- Job: a shelf in a six-legged robot that carries the main boards over the battery and stops the hull's sides from leaning in.
- Datum: middle of its underside, nose toward -y, mm.
- Hull posts: tapping screws, 2.9 mm, at (±43, ±67) and (±50, 0). Each middle post pushes inward with 41 N.
- Deck columns, 10.5 across, pass at (±47, ±54).
- Control board, underside z 6.4: screws (±27.5, -56 ± 28.5).
- Servo controller, underside z 10.4: threaded studs M2.5 at (±28.3, ±18.3).
- Regulator, 20 A and warm, underside z 9.4: screws (±26.5, 49 ± 23.5).
- Six lead bundles, 10.4 wide, are tied underneath at x ±52, y -41, 22 and 41, then rise beside the boards.
- A plug 25 x 7 x 8 rests at (0, 83).
- Room: 119 wide between the deck's walls.
- Quantity: one a year.

A warm regulator sits on this shelf while the hull squeezes it, so I choose ABS over PLA, which softens sooner. It is printed flat with its stands up.

The plate is 2.4 mm thick and 116 mm across at the hips. That width reaches all six posts. Beside each lead slot a 17 mm strip takes the 41 N in its own plane: 41 x 96 / 4 = 984 N mm over 116 mm³, or 8.5 MPa. Round holes clear the deck's columns by 0.5 mm.

The boards stand on 5.5 mm stands of 4, 8 and 7 mm, which set the three heights asked for. The plate is cut out under each board.

Two slots 9 x 96 mm let the leads come up beside the boards. Pairs of small slots at each bundle take a cable tie, so a pull on a leg's lead ends at the shelf and not at a plug. A low-walled nest at the tail keeps the loose plug in place.

The part in CadQuery (millimetres):

```python
"""Electronics carrier. The shelf over the battery. Screwed to a post behind each hip, it keeps the hull's sides from leaning in."""

import cadquery as cq

M3_CLEAR = 3.4
SMALL_PILOT = 1.8
PLAY = 0.2
EDGE = 1
POCKET_PLAY = 0.3
COLUMNS = [(x, y) for x in (-47, 47) for y in (-54, 54)]
COLUMN_D = 10.5
LEAD_NOTCHES = (-41, 22, 41)
STAND_H = 4
STAND_D = 5.5
SHELF_T, SHELF_W, SHELF_ENDS, SHELF_OUTLINE = 2.4, 73, (-90, 78), [(38, 78), (58, 58)]
SHELF_SLOT_X, SHELF_SLOT = 36.5, (9, 96)  # the leads come up through these
SHELF_POSTS = {-1: (43, -67), 0: (50, 0), 1: (43, 67)}
SHELF_SCREWS = [(hand * x, y) for x, y in SHELF_POSTS.values() for hand in (-1, 1)]
COUPLING, BUNDLE = (24, 10.4, 4), 4.2  # the socket of a knee servo's extension; the leg's other leads lie on it
TIE_X, TIE_BAND, TIE_LOOP = 52, (2.5, 1), (COUPLING[1], COUPLING[2] + BUNDLE)  # all are tied under the shelf
TIES = [(hand * TIE_X, y) for y in LEAD_NOTCHES for hand in (-1, 1)]
CORNERS = [(-1, -1), (1, -1), (1, 1), (-1, 1)]
SHELF_MODULES = {
    "Control board": ((0, -56), (62, 64), [(27.5 * x, 28.5 * y) for x, y in CORNERS]),
    "Servo controller": ((0, 0), (62, 42), [(28.3 * x, 18.3 * y) for x, y in CORNERS]),
    "Servo regulator": ((0, 49), (60, 53), [(26.5 * x, 23.5 * y) for x, y in CORNERS]),
}
STAND_HEIGHTS = {**dict.fromkeys(SHELF_MODULES, STAND_H), "Servo controller": 8, "Servo regulator": 7}  # the one's USB socket stands clear of the deck, the other's wires clear of the top plug
SHELF_TAIL = (48, 89)
TOP_PLUG_AT = (0, 83)
TOP_PLUG = (25, 7, 8)
NEST = (1.6, 3, 1.2)
SPACER_PILOT = 2.1


def pads(points, size):
    """Boxes that stand on the points."""
    return cq.Workplane("XY").pushPoints(points).box(*size, centered=(True, True, False))


def rounded_plate(middle, width, length, radius):
    return pads([(*middle, 0)], (width, length, SHELF_T)).edges("|Z").fillet(radius)


def bosses(points, d, height, z=0):
    return cq.Workplane("XY", origin=(0, 0, z)).pushPoints(points).circle(d / 2).extrude(height)


def about(centre, points):
    return [(centre[0] + x, centre[1] + y) for x, y in points]


def both_sides(half):
    return [*half, *[(-x, y) for x, y in reversed(half)]][::-1]


def four_quarters(quarter):
    return both_sides([*quarter, *[(x, -y) for x, y in reversed(quarter)]])


tie_step = (TIE_LOOP[0] + TIE_BAND[1]) / 2
tie_slots = [(x, y + side * tie_step) for x, y in TIES for side in (-1, 1)]

shelf = (
    cq.Workplane("XY")
    .polyline(four_quarters(SHELF_OUTLINE))
    .close()
    .extrude(SHELF_T)
    .union(rounded_plate((0, sum(SHELF_ENDS) / 2), SHELF_W, SHELF_ENDS[1] - SHELF_ENDS[0], 3))
    .union(rounded_plate((0, SHELF_TAIL[1] / 2), *SHELF_TAIL, 3))
    .cut(
        cq.Workplane("XY")
        .pushPoints([(-SHELF_SLOT_X, 0), (SHELF_SLOT_X, 0)])
        .slot2D(SHELF_SLOT[1], SHELF_SLOT[0], 90)
        .extrude(SHELF_T)
    )
    .cut(bosses(COLUMNS, COLUMN_D + EDGE, SHELF_T))
    .cut(cq.Workplane("XY").pushPoints(tie_slots).rect(*[v + 3 * PLAY for v in TIE_BAND]).extrude(SHELF_T))
)
for name, (middle, (width, length), holes) in SHELF_MODULES.items():
    points = about(middle, holes)
    pilot = SPACER_PILOT if name == "Servo controller" else SMALL_PILOT
    shelf = (
        shelf.cut(rounded_plate(middle, width - 22, length - 16, 5))
        .union(bosses(points, STAND_D, STAND_HEIGHTS[name], SHELF_T))
        .cut(bosses(points, pilot, SHELF_T + STAND_HEIGHTS[name]))
    )

# the nest of the plug that parts the top's battery leads
(length, width), (wall, sides, ends) = [v + 2 * POCKET_PLAY for v in TOP_PLUG[:2]], NEST
nest = (
    pads([(*TOP_PLUG_AT, SHELF_T)], (length + 2 * wall, width + 2 * wall, sides))
    .cut(pads([(*TOP_PLUG_AT, SHELF_T)], (length, width, sides)))
    .cut(pads([(*TOP_PLUG_AT, SHELF_T + ends)], (length + 2 * wall, width, sides)))
)
shelf = shelf.union(nest).cut(bosses(SHELF_SCREWS, M3_CLEAR, SHELF_T))

result = shelf
```
